- Holds an operator's control box at hand height below an overhead arm, and brings its cables down.
- Datum: the top of the box (z = 0).
- Box: sheet steel, 346 mm wide, 146 mm deep and 426 mm high, with a 44 mm cable hole in its top under the middle of this part.
- Arm: its closed end is a flat plate 120 mm wide and 220 mm high, from z = 1,782 to 2,002, with a 50 mm cable hole at z = 1,892. This part stands against it.
- A 4 mm lid closes the top, level with the arm's upper side.
- Load: a hand push of 200 N on the box, any way (estimate).
- Cable: 10 mm thick, in a shop with spatter.
- 120 a year.

The cable has to be shielded from spatter all the way down, so a closed tube does both jobs: support and conduit.

I take 80 × 80 × 3 mm square tube. Its flat back lies on the arm's 120 mm end plate with 20 mm on each side for the weld. A push of 200 N at the box's middle, 2.0 m below the arm, gives 400 N m. That is about 20 MPa at the arm's lower edge, and the tube itself bends by about 3 mm, which is firm enough for push buttons.

The length is 1,998 mm: from the box to the arm's top, less the lid. One 50 mm hole in the back wall at 1,892 mm meets the arm's own, and the cable turns down there. The tube is sawn square, with the hole cut in a jig.

The model, in build123d:

```python
"""Pendant tube."""

from build123d import *

Y = Vector(0, 1, 0)
ARM_H = 220
ARM_Z = 3700
CAP_T = 4
ARM_TOP = ARM_Z + ARM_H
PENDANT_TUBE = 80
BOX_TOP = 1918


def rounds(d, starts, along, length, mode=Mode.ADD):
    with Locations(*[Plane(tuple(p), z_dir=along) for p in starts]):
        Cylinder(d / 2, length, align=(Align.CENTER, Align.CENTER, Align.MIN), mode=mode)


def holes(d, starts, along, depth):
    rounds(d, starts, along, depth, Mode.SUBTRACT)


def hollow(plane, w, h, wall):
    """A rectangular hollow section to EN 10219."""
    with BuildSketch(plane) as sketch:
        RectangleRounded(w, h, 2 * wall)
        RectangleRounded(w - 2 * wall, h - 2 * wall, wall, mode=Mode.SUBTRACT)
    return sketch.sketch


with BuildPart() as part:
    extrude(hollow(Plane.XY, PENDANT_TUBE, PENDANT_TUBE, 3), amount=ARM_TOP - CAP_T - BOX_TOP)
    holes(50, [(0, PENDANT_TUBE / 2, ARM_Z + ARM_H / 2 - BOX_TOP)], -Y, 3)

result = part.part
```
